- A set screw, M2.5, preloads a brittle piezo stack to 150 N. This part keeps the screw's point from pressing on the ceramic itself.
- The stack's end face is 5 x 5 mm, and the screw meets it in the middle, square to the face.
- Stack and part lie in a window 5.2 mm wide, on ledges 2.5 mm below the screw's axis. Between the stack's end and the window's wall, through which the screw comes, there is 1.4 mm. Over the first 1.2 mm from that wall, the window is 10 mm wide.
- The part is dropped in from above after the stack and glued to the stack's end, before the screw is turned.
- The stack lengthens and shortens by 15 µm, up to 2,000 times a second.
- 100 are needed a year.

The screw's point must not dent this part, and the ceramic needs a flat face to lean on. That calls for hardened steel: stainless 420, laser-cut from 1.5 mm sheet, hardened, then ground on both faces.

At 5 x 5 mm it covers the whole end of the stack, so 150 N comes to 6 MPa if it spreads evenly. Even spreading needs thickness, because a thin plate would dish under the point and load only the middle. I therefore use nearly all of the 1.4 mm and grind to 1.2 mm. The 0.2 mm left over lets the plate drop in without scraping the ceramic. It needs no hole or step: the ledge sets its height, and the glue holds it to the stack. The window's sides overlap only 0.2 mm of its thickness, too little to rely on, so line its edges up with the stack's before the glue sets.

CAD program (CadQuery, mm):

```python
"""Extender plate, drawn lying flat; in the window it stands on edge."""

import cadquery as cq

EXTENDER = (10, 5, 5)  # stack: length, width, height
EXTENDER_PLATE_T = 1.2


def slab(length, width, height):
    return cq.Workplane("XY").box(length, width, height, centered=(True, True, False))


result = slab(*EXTENDER[1:], EXTENDER_PLATE_T)
```
